In a drone's battery, this part joins three 21700 cells in parallel to the next three in series. The six cell ends form a triangle with 23 mm between neighbours: three in a row at 23, 46 and 69 mm from the pack's centre, two beside them and one beyond. The plate is laser-welded to all six. It carries 35 A in hover and 113 A at peak. The next plate's cells start one row away, 19.9 mm across, and the two must not touch. A sense wire is soldered on close to the pack's centre, within 10 mm of it. The pack should stay as low as it can. A year's packs use 660.

Copper carries the current in a thin sheet, and 0.5 mm adds little to the pack's height. Laser cutting gives the outline directly. The plate stays bare, since a coating would spoil the welds.

The outline is the triangle through the outer cell centres, widened by 7 mm all round. That covers each weld spot and leaves 19.9 - 14 = 5.9 mm to the next plate beside the cells.

Current crosses from the row of three to the others where the plate is about 50 mm wide. That is 25 mm² of copper: 1.4 A/mm² in hover and 4.5 A/mm² for short peaks.

A 3.5 mm wide tab runs from the innermost cell to a point 9 mm from the pack's centre. The sense wire is soldered there, away from the welds.

The model, in build123d:

```python
"""Bus plate. Joins three cells in a row to the three beside them; its tab takes a sense wire."""

import math
from build123d import *

cell_pitch = 23
bus_t = 0.5
bus_r = 7
row_h = cell_pitch * math.sin(math.radians(60))
row_cells = [(k * cell_pitch, 0) for k in (1, 2, 3)]  # plus up
wedge_cells = [(1.5 * cell_pitch, row_h), (2.5 * cell_pitch, row_h), (2 * cell_pitch, 2 * row_h)]  # plus down
sense_tab = (8.5, 2.5)


def outline(points, plane=Plane.XZ):
    """A closed section through these corners."""
    with BuildSketch(plane) as sketch:
        with BuildLine():
            Polyline(*points, close=True)
        make_face()
    return sketch.sketch


def rounded(points, r, z=0):
    """All that lies within r of the polygon through these points."""
    with BuildSketch(Plane.XY.offset(z)) as sketch:
        add(outline(points, Plane.XY))
        offset(amount=r)
    return sketch.sketch


with BuildPart() as plate:
    extrude(rounded([row_cells[0], row_cells[2], wedge_cells[2]], bus_r), amount=bus_t, dir=(0, 0, 1))
    with BuildSketch():
        SlotArc(Edge.make_line(sense_tab, row_cells[0]), 3.5)
    extrude(amount=bus_t)

result = plate.part
```
